Last link of a robot finger, 200 a year. Origin: its joint's axis in the finger's middle; x to the tip, y the way it bends, z along the axis.

- The link before it holds the tip between cheeks, 13.3 mm apart and 8.75 in radius. Its back ends at x = -5.5 and must stop the tip 3 degrees past straight. The tip bends 76 degrees.
- A 4 mm axle is pressed through, with a 5 mm collar that stops on the tip at z = -6.35.
- A steel link, 1 mm thick, from z = 5.45 to 6.45, bends the tip. Its 2.8 mm eye sits 6.4 mm from the axis, at -141 degrees from x toward y.
- A rubber pad, 14 x 12 x 1 mm, is bonded to the palm side, its middle 13.5 mm from the joint, measured along the pad, which is at x = 14.9.

Neighbouring fingers leave 23 mm of width. The pad may be pressed with 10 N.

The tip is a rounded body with a narrow head, a bore and one small pin, all of which sintered PA12 gives in one piece. Only the axle's hole is reamed, 0.06 mm under the axle for a press fit.

Seen from the side it tapers from a radius of 8.5 mm at the joint to 6 at the end, 27 mm out. It is 21.5 mm wide, which leaves 1.5 to the next finger. The head is thinned to lie from z = -6.35, where the axle's collar stops, to 5.2, which leaves room for the steel link beside it.

The link's pin is printed on, 2.6 mm thick. Ten newtons on the pad turn the tip with 135 N mm. The link's lever is 5.0 mm at worst, so it pulls with 27 N and bends the pin to about 12 MPa.

A square heel at the back of the head meets the link before it after 0.45 mm, which is the 3 degrees. The pad lies in a recess 0.5 mm deep and stands out by half its thickness.

CAD program (build123d, mm):

```python
"""Fingertip."""

import math
from dataclasses import dataclass
from build123d import *

KNUCKLE_RANGE = (0, 90)
MIDDLE_RANGE = (0, 110)
END_RANGE = (0, 76)
NYLON_PRESS = 0.06
LINK_GAP = 0.4
LINK_LIP = 5.5
STOP_GAP = 0.45  # the tip meets its stop 3 degrees past straight


@dataclass(frozen=True)
class Digit:
    """x runs along a link, y is the way it bends, z its axis."""
    faces: tuple  # the two side faces
    radii: tuple  # of the first link, at its two joints
    edge: float
    base_range: tuple
    bend_range: tuple
    tip: tuple  # radius at the joint, radius and centre of the end, edge
    screw: float  # length of the two screws that close the first link

    screw_z = property(lambda s: LINK_JOINT_Z + LINK_SCREW_BITE - s.screw)


FINGER = Digit((-10.75, 10.75), (10, 9.25), 2, KNUCKLE_RANGE, MIDDLE_RANGE, (8.5, 6, (21, -1.5), 4), 13)
MIDDLE_RADII = (9, 8.75)
FORK = 6.65
TONGUE = (-6.35, -3)
COUPLER_Z, EAR_TOP = 5.45, 5.2
AXLE_D = 4
LINK_JOINT_Z = 2
LINK_SCREW_BITE = 6
COUPLER_PINS = ((4.7, 130), (6.4, -141))
COUPLER_PIN = 2.6
COUPLER_THICK = 1
PADS = {"Grip pad": (14, 12), "Link pad": (18, 12), "Thumb pad": (26, 12)}
PAD_SUNK = 0.5
LOW = (Align.CENTER, Align.CENTER, Align.MIN)


def polar(radius, angle):
    return radius * math.cos(math.radians(angle)), radius * math.sin(math.radians(angle))


def rounds(points, d, z0, z1, mode=Mode.SUBTRACT, at=Location()):
    """Round holes or posts along z of the frame at, from z0 to z1, in the part that is being built."""
    with Locations(*[at * Pos(x, y, min(z0, z1)) for x, y in points]):
        Cylinder(d / 2, abs(z1 - z0), align=LOW, mode=mode)


def block(xs, ys, zs, mode=Mode.ADD, at=Location()):
    """A box between the given limits, in the part that is being built."""
    with Locations(at * Pos(sum(xs) / 2, sum(ys) / 2, sum(zs) / 2)):
        Box(*(abs(b - a) for a, b in (xs, ys, zs)), mode=mode)


def frame(origin, x, z):
    return Location(Plane(origin, x_dir=x, z_dir=z))


def tangents(r0, r1, centre):
    """Where the two outer tangents touch a circle round the origin and a second one; the side of +y comes first."""
    along, spread = math.degrees(math.atan2(centre[1], centre[0])), math.degrees(math.acos((r0 - r1) / math.hypot(*centre)))
    return [(Vector(polar(r0, a)), Vector(centre) + Vector(polar(r1, a))) for a in (along + spread, along - spread)]


def oval(r0, r1, centre):
    """The outline round two circles."""
    (a, b), (d, c), along = *tangents(r0, r1, centre), Vector(centre).normalized()
    with BuildSketch() as outline:
        with BuildLine():
            Line(a, b)
            ThreePointArc(b, Vector(centre) + along * r1, c)
            Line(c, d)
            ThreePointArc(d, along * -r0, a)
        make_face()
    return outline.sketch


def swept(r, first, last, x=0, far=70):
    """The room that a link of half thickness r needs as it turns about (x, 0) from one direction to another."""
    ends = [Vector(polar(r, first - 90)), Vector(polar(r, last + 90))]
    fan = [ends[0] + Vector(polar(far, first)), Vector(polar(1.5 * far, (first + last) / 2)), ends[1] + Vector(polar(far, last))]
    with BuildSketch() as room:
        with BuildLine():
            Polyline(ends[0], *fan, ends[1])
            ThreePointArc(ends[1], polar(r, (first + last) / 2 + 180), ends[0])
        make_face()
    return Pos(x, 0) * room.sketch


def layer(sketch, z0, z1, mode=Mode.ADD, at=Location()):
    """Extrudes a sketch from z0 to z1 of the frame at."""
    extrude(at * Pos(0, 0, z0) * sketch, z1 - z0, dir=Axis(at).direction, mode=mode)


def rounded_box(wide, high, corner):
    with BuildSketch() as outline:
        RectangleRounded(wide, high, corner)
    return outline.sketch


def phalanx(r0, r1, centre, faces, edge):
    """The outer body of a link."""
    with BuildPart() as part:
        layer(oval(r0, r1, centre), *faces)
        fillet(part.edges().filter_by(Plane.XY), edge)
    return part.part


def narrowed(own, r, bend, top):
    """Thins a link's head, of its own radius, to fit between cheeks of radius r; its square heel stops on the lip between them."""
    for z0, z1 in ((-20, TONGUE[0]), (top, 20)):
        layer(swept(r + LINK_GAP, 178 - bend[1], 182 - bend[0]), z0, z1, Mode.SUBTRACT)
    block((STOP_GAP - LINK_LIP, 0), (-own, 0), (TONGUE[0], top))


def pad_frame(r0, r1, centre, along, z=0):
    """The floor of a grip pad's recess on a link's palm side."""
    a, b = tangents(r0, r1, centre)[0]
    run = (b - a).normalized()
    return frame(a + run * along + Vector(0, 0, z), run, run.rotate(Axis.Z, 90)) * Pos(0, 0, -PAD_SUNK)


def end_pad(digit):
    return "Grip pad" if digit is FINGER else "Thumb pad"


def tip_pad(digit):
    r0, r1, centre, _ = digit.tip
    return pad_frame(r0, r1, centre, centre[0] - 0.5 - PADS[end_pad(digit)][0] / 2, sum(digit.faces) / 2)


def pad_recess(name, at):
    long, wide = PADS[name]
    layer(rounded_box(long + 0.3, wide + 0.3, 1.6), 0, 3, Mode.SUBTRACT, at)


r0, r1, centre, edge = FINGER.tip
with BuildPart() as part:
    add(phalanx(r0, r1, centre, FINGER.faces, edge))
    narrowed(r0, MIDDLE_RADII[1], END_RANGE, EAR_TOP)
    rounds([(0, 0)], AXLE_D - NYLON_PRESS, -FORK, FORK)
    rounds([polar(*COUPLER_PINS[1])], COUPLER_PIN, EAR_TOP, COUPLER_Z + COUPLER_THICK, Mode.ADD)
    pad_recess(end_pad(FINGER), tip_pad(FINGER))

result = part.part
```
